A reception robot has a coloured band between its skirt and its hip panels. This is the rear half, which also holds two ultrasonic sensors. Datum: the body's axis at floor level, y to the rear; sizes in mm.

- Skirt below: its top edge is at z = 430, an ellipse of 249 × 223 inside.
- Hip panels above: their lower edge is at z = 515, about 252 × 225 inside.
- Front half of the band: meets this one at y = 0, and ends 0.15 short of it.
- Steel deck: top face at z = 453, ending at x = ±112, with M3 threads at (±103, 14).
- Sensors: 16 diameter, 18 deep, with a push-in collar 19 across and 1.1 thick, whose soft ribs grip the hole. They sit at z = 485, x = ±32, and look rearward, each 13° outward.
- No gap may show to the inside.
- Load: its own weight and a push by hand.
- 100 a year, in a painted finish.

Curved skin, feet and sensor seats come out as one piece when it is printed in PA12 powder. A hundred a year would not pay for a mould.

The wall is 2.4 mm. The band runs from z = 420 to 525, so it reaches 10 mm behind both neighbours and closes the view. At 248 × 221 mm it clears the skirt's edge by about 0.5 mm at the sides and 1 mm at the back. It stops 0.15 mm short of the middle plane, and so does the front half on its side. As drawn, this leaves a slit 0.3 mm wide at each side, open to the inside.

Two feet, 7 mm thick, stand on the deck. Their 3.6 mm holes leave M3 screws some play, so both halves can be lined up before tightening. Each half can move 0.3 mm, and needs 0.15 mm to reach the middle plane: the halves must be pushed together until both slits are shut, and then screwed down.

At each sensor a 24 mm boss deepens the wall to 7 mm, which gives the push-in body a longer grip. A recess 19.4 mm wide and 1.5 mm deep sinks the collar just below the surface.

CAD program (CadQuery, mm):

```python
"""Band rear, drawn facing -y. Turned half round about z, it lies as in the brief, with y to the rear."""

import math
import cadquery as cq

SIDES = (1, -1)  # the two signs of a mirrored pair
CLEAR = {3: 3.4}  # clearance holes by screw size
PLAY = 0.2  # added to the diameter of the screw holes
SKIRT_TOP = 430
HIP_BOTTOM = 515
WAIST_Z = 887
BAND_SIZE, BAND_LAP, BAND_WALL = (124, 110.5), 10, 2.4
SONAR_D = 16
SONAR_Z = 485
REAR_SONARS = (-15, 15)
FRAME_T = 3
BAND_DECK_Z = 450
BAND_BOLTS = [(u * 103, -14) for u in SIDES]
COVER_GAP = 0.3


def block(x, y, z):
    """A block between the given limits."""
    (x0, x1), (y0, y1), (z0, z1) = sorted(x), sorted(y), sorted(z)
    return cq.Workplane("XY", origin=(x0, y0, z0)).box(x1 - x0, y1 - y0, z1 - z0, centered=False)


def both(half):
    return (-half, half)


def sonar_place(angle, z=SONAR_Z):
    """On the band's outside, looking out; y is up."""
    (a, b), t = BAND_SIZE, math.radians(angle)
    return cq.Workplane(cq.Plane(
        origin=(a * math.sin(t), -b * math.cos(t), z),
        xDir=(a * math.cos(t), b * math.sin(t), 0),
        normal=(b * math.sin(t), -a * math.cos(t), 0),
    ))


a, b = BAND_SIZE
bottom, top = SKIRT_TOP - BAND_LAP, HIP_BOTTOM + BAND_LAP
seat = BAND_DECK_Z + FRAME_T

band = (
    cq.Workplane("XY", origin=(0, 0, bottom))
    .ellipse(a, b)
    .ellipse(a - BAND_WALL, b - BAND_WALL)
    .extrude(top - bottom)
)
for u in SIDES:
    band = band.union(block((u * 96, u * (a - 3.2)), both(22), (seat, seat + 7)))
    band = band.union(block((u * 116, u * (a - 1.4)), both(14), (seat, seat + 7)))
band = band.intersect(block(both(200), (-200, -COVER_GAP / 2), (0, WAIST_Z)))
band = band.cut(
    cq.Workplane("XY", origin=(0, 0, seat))
    .pushPoints(BAND_BOLTS)
    .circle((CLEAR[3] + PLAY) / 2)
    .extrude(7)
)
for angle in REAR_SONARS:
    place = sonar_place(angle)
    band = (
        band
        .union(place.workplane(offset=-7).circle((SONAR_D + 8) / 2).extrude(5.8))
        .cut(place.workplane(offset=-8).circle(SONAR_D / 2).extrude(9))
        .cut(place.workplane(offset=-1.5).circle((SONAR_D + 3.4) / 2).extrude(2.5))
    )

result = band
```
